Cables in a crawler's body lie in an open duct, 9.4 mm wide, cut into the aluminium roof. Gears and motors turn below it. One cover design must close the duct at four places and come off for repairs.

- Datum: the duct's centre line, which runs 7.5 mm to one side of the body's centre plane at the two front places, and 7.5 mm to the other side at the two rear ones.
- Headroom: 4.0 mm between roof and gearheads, fasteners included.
- Front place: 62 mm long from the front wall to a bulkhead. The duct starts 15 mm from the wall. A gear pocket, 2 mm deep, crosses the roof from 28.5 to 45.5 mm, so no thread can go there. The only cable here is a sensor's lead, 1.8 mm thick.
- That gear turns beyond the centre plane: stay within 8 mm past the plane.
- Shortest place: 51 mm long.
- The roof can be tapped beside the duct, but not at its two sensor bays, which reach 4.1 mm past the centre plane. One lies 15 to 23.3 mm from the front wall, the other 30 to 38.3 mm from the front end of the shortest place. Nor can it be tapped at the rearmost place from 24.3 to 32.7 mm ahead of the bulkhead, where a branch of the duct runs to a socket, up to 11.1 mm past the centre plane.
- Load: only the cables' own weight and spring.
- Edges must not cut insulation.
- 160 a year.

With 4.0 mm of headroom, a thin plate is the answer. I laser-cut it from 1.5 mm stainless sheet. An M3 button head adds 1.65 mm, so 0.85 mm stays free above the gearheads. Tumbling takes the sharp edge off, since cables lie against it.

The plate is 49 mm long and fits the shortest place with 2 mm to spare. It is 20 mm wide but not centred on the duct. On the outer side it overlaps by 2.8 mm; on the inner side it reaches 5 mm past the body's centre plane, which makes room for the screws and stays clear of the gear.

Both holes lie in one row, 8 mm from the duct's centre line, so 1.8 mm of roof remains between thread and duct. They sit 21 mm to one side of the plate's middle and 7 to the other. At the front place they then straddle the gear pocket; the forward one stands between pocket and sensor bay, with 1.0 and 1.2 mm of roof left beside its thread. Turned end for end, the same plate serves where the duct changes sides. At the rearmost place 2.3 mm of roof is left between thread and branch. The branch's end stays open past the plate, but only over a gearhead's housing, which does not turn.

At the front place a flat plate alone would not close the duct. Above it the gear pocket leaves a slot 17 mm long and 2 mm high towards the gear, and the 1.8 mm sensor lead could slip through. So the plate carries a rib 2 mm high and 19 mm long, which overlaps the slot by 1 mm at each end. It stands inside the duct, 0.5 mm from the wall: too little for the lead to pass, and the plate still lies flat against the roof at the other three places. At all four the rib and its gap take 2.0 mm of the duct's 9.4 mm width, but only in the lowest 2 mm.

The rib is a strip of the same sheet, set on edge. Its two tenons sit in slots in the plate and are welded from below, where 2.5 mm of headroom is left for the bead. Tumbling follows the welding.

The part in CadQuery (millimetres):

```python
"""Duct cover.

x = 0 is the body's centre plane, so the duct's centre line lies at x = 7.5; y = 0 is the plate's middle, and the face at z = 1.5 lies against the roof.
"""

import cadquery as cq

DUCT_COVER_X, DUCT_COVER_L, DUCT_COVER_T, DUCT_SCREWS = (-5, 15), 49, 1.5, [(-0.5, -21), (-0.5, 7)]
DUCT_RIB_X, DUCT_RIB_Y, DUCT_RIB_H = (3.3, 4.8), (-13.5, 5.5), 2  # inside the duct, 0.5 from its wall
CLEARANCE = {1.6: 1.8, 2: 2.4, 2.5: 2.9, 3: 3.4, 4: 4.5, 5: 5.5, 6: 6.6, 8: 9}

plate = (
    cq.Workplane("XY", origin=(DUCT_COVER_X[0], 0, 0))
    .box(DUCT_COVER_X[1] - DUCT_COVER_X[0], DUCT_COVER_L, DUCT_COVER_T, centered=(False, True, False))
    .edges("|Z")
    .fillet(2)
)

# shuts the gear pocket off from the duct; its welded tenons fill their slots
rib = cq.Workplane("XY", origin=(DUCT_RIB_X[0], DUCT_RIB_Y[0], DUCT_COVER_T)).box(
    DUCT_RIB_X[1] - DUCT_RIB_X[0], DUCT_RIB_Y[1] - DUCT_RIB_Y[0], DUCT_RIB_H, centered=False
)

screw_holes = cq.Workplane("XY").pushPoints(DUCT_SCREWS).circle(CLEARANCE[3] / 2).extrude(DUCT_COVER_T)

result = plate.union(rib).cut(screw_holes)
```
